A patient's hand, up to 80 mm across, holds this turning part of a forearm rotator, which swings 160° under 50 N in any direction and 4.2 N m. From its axis, its middle and the cradle's floor line, it rests on rollers tangent to 55 mm radius, 5 to 37 mm each side (17 to 37 mm from −25° to −5°) and up to ±55°; a 13-tooth pinion (module 1, 20°, shift +0.3) drives it at 60.5 mm and −20°, 1 to 8 mm behind the middle. A fixed hook at −27° to −1° has a web 3 to 5 mm in front and a tongue reaching back to 1 mm, at 51.65 to 52.85 mm radius; 4 mm thick shoes stand at −86° to −73°, 3 to 7 mm in front, and a 2 mm one on the hook at −26.5° to −13.5°, 5 to 7 mm in front; thrust bearings touch the ends 46.25 mm out, 3.6 mm below the axis at +x. A cuff needs two 10 mm holes 75° apart; 25 a year.

Grip, bearing surface, track and gear teeth all have to turn together, so they are one laser-sintered PA12 piece, built on end for round layers.

The bore is 100 mm and the wall 5 mm. Only half a shell is kept, closed by a 20 mm hoop at the middle, which leaves the hand accessible. The 21 mm grip spans the bore; 50 N at its centre gives 50 × 100/4 / 909 = 1.4 MPa. The 4.2 N m, half to each side, adds 4200/2 / 909 = 2.3 MPa: 3.7 MPa in all, where PA12 bears about 45.

A track 4.4 mm wide and 3.6 mm deep takes hook and shoes. A lip 2.2 mm wide covers the hook's tongue. The track runs from −89° to 162°, so its ends stop the motion 3° past the travel.

The teeth have −0.3 shift to match the pinion, and their tips lie 0.3 mm below the surface, clear of the rollers. Small tabs extend the shell's ends to meet the thrust bearings at palm-down. The cuff's holes are at 170° and 245°. At the latter the grip leaves 50 × sin 25° − 10.5 = 10.6 mm from the hole's axis, and a 10 mm bolt needs 5; at 255° it would leave only 50 × sin 15° − 10.5 = 2.4 mm. The hole at 170° stays 51.4 × sin 8° − 5 = 2.2 mm clear of the track's end. The shell has no third hole at 105°: even bridged by lip and teeth, it would leave a gap 2.2 mm wide into the track, where skin could meet the hook. No fastener may stand out past 55 mm radius, where the rollers run.

The model, in FreeCAD:

```python
"""Cylinder, drawn palm down.

The axis runs along y, with the middle at y = 63 and the front toward -y. Angles count from the cradle's floor line (-z),
positive toward +x; the part turns toward negative angles. The keeper is the fixed hook.
"""

import math

import FreeCAD as App
import Part
from FreeCAD import Vector

HOLDER_R = 71
HOOP_Y = 63  # middle of the seat, the hoop and the grip
CYLINDER_R = 55
BORE_R = 50
CYLINDER_L = 92
HOOP_W = 20
GRIP_D = 21
BOLT_HOLE_D = 10
BOLT_HOLE_AS = (170, 245)  # for the cuff, clear of the track's end and of the grip
TRAVEL = 160  # 90 degrees of pronation and 70 of supination
OVERRUN = 3  # past each end of the travel, to the hard stops
TAB = (52, 5.5, 8)  # keeps a corner of the shell on its thrust bearing with the grip level: inner radius, angle, width
PLAY = 0.25  # round printed faces
TRACK_Y = HOOP_Y - 5
TRACK_W = 4.4
TRACK_R = 51.4
LIP_R = 53.1
LIP_W = 2.2
LIP_Y = (TRACK_Y + TRACK_W / 2, TRACK_Y + TRACK_W / 2 + LIP_W)
MODULE = 1
PRESSURE_ANGLE = 20
RING_TEETH = 108  # of the whole wheel
BAND_TEETH = (-3, 51)  # first and last, counted from the one at the pinion
BAND_Y = (63.5, 71.6)
BAND_BACKLASH = 0.15
SHIFT = 0.3  # plus on the pinion, minus on the band
DRIVE_A = -20  # the pinion's angle
KEEPER_A = (-27, -1)
SHOE_A = 6.5  # each way
RIM_SHOE_A = -79.5
TRACK_A = (RIM_SHOE_A - SHOE_A - OVERRUN, KEEPER_A[1] + TRAVEL + OVERRUN)  # its ends are the hard stops


def polar(r, angle):
    return Vector(r * math.sin(math.radians(angle)), 0, -r * math.cos(math.radians(angle)))


def sector(r0, r1, a0, a1):
    mid = (a0 + a1) / 2
    return Part.Face(Part.Wire([
        Part.Arc(polar(r0, a0), polar(r0, mid), polar(r0, a1)).toShape(),
        Part.makeLine(polar(r0, a1), polar(r1, a1)),
        Part.Arc(polar(r1, a1), polar(r1, mid), polar(r1, a0)).toShape(),
        Part.makeLine(polar(r1, a0), polar(r0, a0)),
    ]))


def along(face, y0, y1):
    """Extrudes a cross-section along the main axis."""
    return face.translated(Vector(0, y0, 0)).extrude(Vector(0, y1 - y0, 0))


def about(middle, length):
    return middle - length / 2, middle + length / 2


def full_round(r):
    """A cylinder on the main axis, as long as the part."""
    body = Part.makeCylinder(r, CYLINDER_L)
    body.Placement = App.Placement(Vector(0, HOOP_Y + CYLINDER_L / 2, 0), App.Rotation(Vector(1, 0, 0), 90))
    return body


def half_tooth(module, teeth, shift, backlash, r):
    """Half the angle, in degrees, that an involute tooth fills at radius r."""
    alpha = math.radians(PRESSURE_ANGLE)
    base = module * teeth / 2 * math.cos(alpha)
    roll = math.acos(min(base / r, 1))
    thickness = module * (math.pi / 2 + 2 * shift * math.tan(alpha)) - backlash
    return math.degrees(thickness / (module * teeth) + math.tan(alpha) - alpha - math.tan(roll) + roll)


def flank(module, teeth, shift, backlash, middle, side):
    """Points on one flank of the tooth at that angle, from root to tip."""
    root, tip = module * (teeth / 2 - 1.25 + shift), module * (teeth / 2 + 1 + shift)
    radii = [root + (tip - root) * k / 5 for k in range(6)]
    return [polar(r, middle + side * half_tooth(module, teeth, shift, backlash, r)) for r in radii]


def spline(points):
    curve = Part.BSplineCurve()
    curve.interpolate(points)
    return curve.toShape()


def band_gaps():
    """What the toothed band takes out of the cylinder."""
    teeth = [DRIVE_A + 360 * k / RING_TEETH for k in range(BAND_TEETH[0], BAND_TEETH[1] + 1)]
    falls = [flank(MODULE, RING_TEETH, -SHIFT, BAND_BACKLASH, a, 1)[::-1] for a in teeth[:-1]]
    rises = [flank(MODULE, RING_TEETH, -SHIFT, BAND_BACKLASH, a, -1) for a in teeth[1:]]
    clear = [polar(CYLINDER_R + 1, a) for a in (teeth[-1], (teeth[0] + teeth[-1]) / 2, teeth[0])]
    edges = []
    for fall, rise, then in zip(falls, rises, [fall[0] for fall in falls[1:]] + clear[:1]):
        edges += [
            spline(fall),
            Part.makeLine(fall[-1], rise[0]),
            spline(rise),
            Part.makeLine(rise[-1], then),
        ]
    edges.append(Part.Arc(*clear).toShape())
    edges.append(Part.makeLine(clear[-1], falls[0][0]))
    return Part.Face(Part.Wire(edges))


def grip_bar():
    grip = Part.makeCylinder(GRIP_D / 2, 2 * CYLINDER_R, Vector(-CYLINDER_R, HOOP_Y, 0), Vector(1, 0, 0))
    return grip.common(full_round(BORE_R + PLAY))


def bolt_holes():
    """Two radial holes in the shell, for the cuff."""
    return Part.makeCompound([
        Part.makeCylinder(
            BOLT_HOLE_D / 2, CYLINDER_R - BORE_R + 2, polar(BORE_R - 1, a) + Vector(0, HOOP_Y, 0), polar(1, a)
        )
        for a in BOLT_HOLE_AS
    ])


def lower_half():
    """What is taken from the tube: all below the axis but the hoop and the thrust tabs."""
    ends = about(HOOP_Y, CYLINDER_L)
    halves = []
    for ys, tab_ys in (
        ((ends[0] - 1, HOOP_Y - HOOP_W / 2), (ends[0] - 2, ends[0] + TAB[2])),
        ((HOOP_Y + HOOP_W / 2, ends[1] + 1), (ends[1] - TAB[2], ends[1] + 2)),
    ):
        half = along(sector(BORE_R - 1, CYLINDER_R + 1, -90, 90), *ys)
        tab = along(sector(TAB[0], HOLDER_R, 90 - TAB[1], 90 + TAB[1]), *tab_ys)
        halves.append(half.cut(tab))
    return Part.makeCompound(halves)


def track_groove():
    """The track with the undercut behind its lip."""
    a0, a1 = TRACK_A
    groove = along(sector(TRACK_R, CYLINDER_R + 1, a0, a1), TRACK_Y - TRACK_W / 2, LIP_Y[1])
    lip = along(sector(TRACK_R - 1, CYLINDER_R + 2, a0 - 1, a1 + 1), LIP_Y[0], LIP_Y[1] + 1)
    undercut = along(sector(TRACK_R - 2, LIP_R, KEEPER_A[0] - 2 * OVERRUN, a1 + 2), LIP_Y[0] - 1, LIP_Y[1] + 2)
    return groove.cut(lip.cut(undercut))


cylinder = full_round(CYLINDER_R).cut(full_round(BORE_R))
cylinder = cylinder.cut(lower_half())
cylinder = cylinder.fuse(grip_bar())
cylinder = cylinder.cut(bolt_holes())

# Track and sunk teeth, without which the smooth hoop is neither held nor driven
cylinder = cylinder.cut(track_groove())
cylinder = cylinder.cut(along(band_gaps(), *BAND_Y))

result = cylinder
Part.show(result)
```
